Parents set a leg exerciser to the child's thigh by pulling an inner tube out of an outer one. This part is the inner tube.

Datum: the hip hinge axis; distances run along the tube.

- Hip hub: a 12.1 mm socket that begins at 7.5 mm.
- Guide collar: bore 12.3 mm, 41 mm long, its mouth 9 mm nearer the hip than the lock knob.
- Lock knob on the outer side: axis adjustable from 41 to 128 mm, in steps of 8 mm or less. Its tip is 3.5 mm in diameter and reaches 2 mm in.
- Stop screw opposite the knob, 3.5 mm tip: it must end the travel at both limits and keep the tube from turning.
- At the shortest setting the outer tube bends from 164 mm on; stay clear.
- Load: 300 N along the tube through the knob's tip; 9 N m of vertical bending.
- Disinfectant. 1,200 a year.

Standard 12 x 2 mm tube in S355 fits the hub and the guide. Bending of 9 N m gives about 66 MPa. The lock holes and slot lie on the sides, near the neutral axis of vertical bending, so they cost little strength.

Thirteen 3.6 mm holes, 7.25 mm apart, cover the 87 mm of travel and leave 3.65 mm of metal between them. The knob's tip fills the 2 mm wall at its middle and a little less at its sides, where the tube curves away; 300 N on 6.7 mm² presses with about 45 MPa.

Opposite the holes runs a slot 3.7 mm wide. Its ends meet the stop screw at 41 and 128 mm, and its sides keep the holes facing the knob.

The tube ends at 162 mm. That leaves 2 mm before the bend at the shortest setting, and 43 mm inside the guide's mouth at the longest. Saw, mill and a drilling jig do all of it. Chrome suits a sliding surface that is often wiped.

CAD program (OpenSCAD, mm):

```openscad
// Thigh extension. The stalled drive puts 300 N on each knob's dog: 31 MPa in shear, and 45 on the wall of its hole.

$fn = 96;

INNER_D = 12;
INNER_WALL = 2;
THIGH_RANGE = [-29, 58];  // the lock knob's travel toward the hip and away from it, from COLLAR_KNOB
COLLAR_KNOB = 70;
INDEX_PITCH = 7.25;
PUCK_SEAT = 7.5;
THIGH_EXTENSION_END = 162;
STOP_D = 3.5;

THIGH_SLOT = [for (end = THIGH_RANGE) COLLAR_KNOB + end];
SLOT_W = STOP_D + 0.2;
INDEX_D = STOP_D + 0.1;
INDEX_HOLES = [for (k = [0 : round((THIGH_RANGE[1] - THIGH_RANGE[0]) / INDEX_PITCH)]) THIGH_SLOT[0] + k * INDEX_PITCH];

// A face drawn in (y, z), run along x.
module across(x0, x1) {
    translate([x0, 0, 0])
        rotate([90, 0, 90])
            linear_extrude(x1 - x0)
                children();
}

module tube_section(d, wall) {
    difference() {
        circle(d = d);
        circle(d = d - 2 * wall);
    }
}

// An inner tube, with the slot that the stop screw rides in on its -y side.
module extension(end, slot) {
    difference() {
        across(PUCK_SEAT, end)
            tube_section(INNER_D, INNER_WALL);
        rotate([90, 0, 0])
            linear_extrude(INNER_D)
                hull()
                    for (x = slot)
                        translate([x, 0])
                            circle(d = SLOT_W);
    }
}

difference() {
    extension(THIGH_EXTENSION_END, THIGH_SLOT);
    for (x = INDEX_HOLES)
        translate([x, 0, 0])
            rotate([-90, 0, 0])
                cylinder(d = INDEX_D, h = INNER_D);
}
```
